Coupling half for a small powder screw that is taken out for washing and put back by hand at any angle. All lengths run along the shaft from the gear motor's face.

- Motor shaft: 6 mm, with a flat that leaves 5.5 mm, ending at 21 mm. A 12 mm boss around it ends at 6 mm.
- The driven screw ends in a pointed blade, 4 mm thick and up to 20 mm wide, between 24 and 37 mm.
- Two pointed steel pins, 4 mm in diameter and 21.5 mm long, push the blade. They are held in this part and end at 35.5 mm.
- Everything turns inside a fixed tube of 25.4 mm bore, which narrows to 20.5 mm from 23.5 mm on.
- Torque 0.7 N m, 2 N m at peak, at 60 rpm.
- Powder dust and damp air. The part must come off the shaft again for service.
- 1,200 a year.

The part is a plain round body, so it is turned from stainless 304 bar, which stands the damp. It is 22 mm across and runs with 1.7 mm clearance in the tube. It reaches from 7 to 22 mm, 1 mm off the motor's boss and 2 mm short of the blade.

The pins sit on a 14 mm circle, which keeps them 1.25 mm clear of the tube where it narrows. That leaves 2 mm of metal between each pin and the bore, and 2 mm outside it. The pins touch the 4 mm blade 5.7 mm from the axis, so at the peak torque each pushes with 2 / (2 x 0.0057) = 175 N. Their holes are 8 mm deep and 0.02 mm under size, so the pins press in and end at 35.5 mm.

An M4 set screw bears on the shaft's flat and lets the part come off. It enters a quarter turn away from the pins, so its thread doesn't meet their holes.

CAD program (CadQuery, mm):

```python
"""Dog."""

import cadquery as cq

LEAD_IN, SEAT_PRESS = 0.5, 0.02  # chamfer on the turned edges; how far the pins' holes are under size
DOG_D, DOG_Z, DOG_PCD, DOG_PIN, DOG_PIN_DEPTH, DOG_SET_Z = 22, (7, 22), 14, (4, 21.5), 8, 14
DOSER_MOTOR = dict(d=37, gear=26.5, can=34.5, length=57, offset=7, shaft=6, flat=5.5, reach=21, ring=31)
DOG_SET = 4

dog = (
    cq.Workplane("XY", origin=(0, 0, DOG_Z[0]))
    .circle(DOG_D / 2)
    .circle(DOSER_MOTOR["shaft"] / 2)
    .extrude(DOG_Z[1] - DOG_Z[0])
    .faces("<Z")
    .edges()
    .chamfer(LEAD_IN)
    .faces(">Z")
    .edges(cq.selectors.RadiusNthSelector(-1))
    .chamfer(LEAD_IN)
)

dog = (
    dog.faces(">Z")
    .workplane(origin=(0, 0, DOG_Z[1]))
    .polarArray(DOG_PCD / 2, 90, 360, 2)
    .hole(DOG_PIN[0] - SEAT_PRESS, DOG_PIN_DEPTH)
)

# M4 set screw on the shaft's flat
set_screw = cq.Workplane("YZ").center(0, DOG_SET_Z).circle(DOG_SET / 2).extrude(DOG_D)

result = dog.cut(set_screw)
```
